A pair of taper locking rings, 10 mm inside and 13 mm outside, grips a shaft in a hollow spindle. They only grip while something pushes on their end face; that something is your part.

Measure from the rings' end face towards the open end. The bore is 13 mm for the first 2 mm, then threaded M14 × 1 up to 12.5 mm, where a sealing cap sits. Nothing may touch the cap. The 10 mm shaft sticks out of the rings by 1 mm and must not be pushed.

Tightening torque is 16 N m, applied through a 16 mm opening, which gives roughly 5.7 kN of push. The spindle spins and reverses all day, and the rings are loosened only for repairs. 200 a year.

The push has to reach the rings past the thread's end and round the shaft, so the screw has a plain nose: 12.7 mm across to slip into the 13 mm bore, and 4 mm long to bridge the 2 mm without thread. A recess of 10.2 mm, 2 mm deep, clears the shaft's end by 1 mm.

That leaves a narrow ring to press with: π/4 × (12.7² − 10.2²) = 45 mm², so 5,700 / 45 = 127 MPa. Mild steel, which yields at about 235 MPa, would bear that too; 42CrMo4 leaves more in hand for thread and hexagon, and is turned from bar and blackened.

The thread is 7.5 mm long and lies wholly within the spindle's. In all the screw measures 11.5 mm, which keeps it 1 mm off the cap.

A head would find no room, so a 6 mm hexagon is broached right through. The broach then has a free way out, and a common key carries 16 N m with ease.

Nothing in the screw's shape keeps it from working loose as the spindle reverses. So it goes in with medium-strength thread locker, which the key can still break for repairs. The locker goes on the thread only, not on the nose: the rings hold by friction and must come apart again.

The model, in CadQuery:

```python
"""Pressure screw."""

import math

import cadquery as cq

PRESSER_D, PRESSER_PITCH, PRESSER_L, PRESSER_KEY = 14, 1, 11.5, 6  # the screw that draws the locking rings tight, at 16 N m, with medium-strength thread locker on its thread
PRESSER_NOSE, PRESSER_NOSE_L, PRESSER_BORE, PRESSER_BORE_L = 12.7, 4, 10.2, 2


def presser_profile():
    """The outside, from the key's end to the nose's face at z = 0."""
    r, nose, tip = PRESSER_D / 2, PRESSER_NOSE / 2, 0.7 * PRESSER_PITCH
    return [(r - tip, -PRESSER_L), (r, tip - PRESSER_L), (r, -PRESSER_NOSE_L), (nose, -PRESSER_NOSE_L), (nose, 0)]


bore = cq.Workplane("XY").circle(PRESSER_BORE / 2).extrude(-PRESSER_BORE_L)
key = cq.Workplane("XY").polygon(6, PRESSER_KEY / math.cos(math.pi / 6)).extrude(-PRESSER_L)

screw = (
    cq.Workplane("XZ")
    .polyline([(0, -PRESSER_L), *presser_profile(), (0, 0)])
    .close()
    .revolve(360, (0, 0), (0, 1))
    .cut(bore)
    .cut(key)
)

result = screw
```
